A plate carrier has two nests in a row, and this part is the wall that closes their right-hand ends and guides a descending microplate into place. With the nest floor as z 0, the carrier's middle as x 0 and its front end as y 0, it lies on a rail face at x 64.2 that is 238 mm long and runs from z -9 to 2.5, with M2.5 threads at y 19, 73, 109 and 163 (z -5) and M3 screws into the bridge at y 222 and 233 (z -2). Everything, screw heads included, must pass a gate at x 68.5; plates are up to 128.26 mm long, weigh about 1 N and may arrive 1 mm off centre, and 500 pieces a year will be wiped with ethanol.

The gate leaves 4.3 mm outside the rail face, and an M3 button head takes 1.65 mm of it. Sheet of 1.5 mm therefore fits with over 1 mm to spare, and it is stiff enough because six screws hold it flat to the rail.

I laser-cut it from 5052 to the rail's own outline, 238 x 11.5 mm. It stands 2.5 mm above the nest floor. Along its inner top edge a 1.2 mm chamfer is milled with the strip on edge. That catches a plate 1 mm off centre, and still leaves 1.3 mm of upright wall above the floor to locate the flange. The corners have 1 mm radii so that they don't catch gloves, and the strip is anodised.

The part in CadQuery (millimetres):

```python
"""Rail strip right. Here the nest floor is at z 130 and the carrier's front end at y -227."""

import cadquery as cq

NEST_L = 128.4
NEST_YS = (-91, -181)
SHEET = 1.5
PLATE_T = 6
SPINE_Z = 109
DECK_Z = SPINE_Z + PLATE_T
GUIDE_H = 10
BRIDGE_Z, BRIDGE_Y = DECK_Z + GUIDE_H, 11
RAIL_Z = 121
RAIL_TOP = 132.5
RAIL_END = -227
STRIP_EDGE = 1.2
SIDES = (1, -1)

SCREWS = {
    "rails": (3, [(y, BRIDGE_Z + 3) for y in (-5, 6)]),
    "strips": (2.5, [(y + k * 27, 125) for y in NEST_YS for k in SIDES]),
}
CLEARANCE = {2.5: 2.9, 3: 3.4}

x = NEST_L / 2
length = BRIDGE_Y - RAIL_END

p = (
    cq.Workplane("XY", origin=(x, RAIL_END, RAIL_Z))
    .box(SHEET, length, RAIL_TOP - RAIL_Z, centered=False)
    .edges("|X")
    .fillet(1)
)

edge = (
    cq.Workplane("XZ", origin=(0, BRIDGE_Y, 0))
    .polyline([(x, RAIL_TOP - STRIP_EDGE), (x + STRIP_EDGE, RAIL_TOP), (x, RAIL_TOP)])
    .close()
    .extrude(length)
)
p = p.cut(edge)

# Clearance holes for groups of screws
for d, places in SCREWS.values():
    holes = (
        cq.Workplane("YZ", origin=(x, 0, 0))
        .pushPoints(places)
        .circle(CLEARANCE[d] / 2)
        .extrude(SHEET)
    )
    p = p.cut(holes)

result = p
```
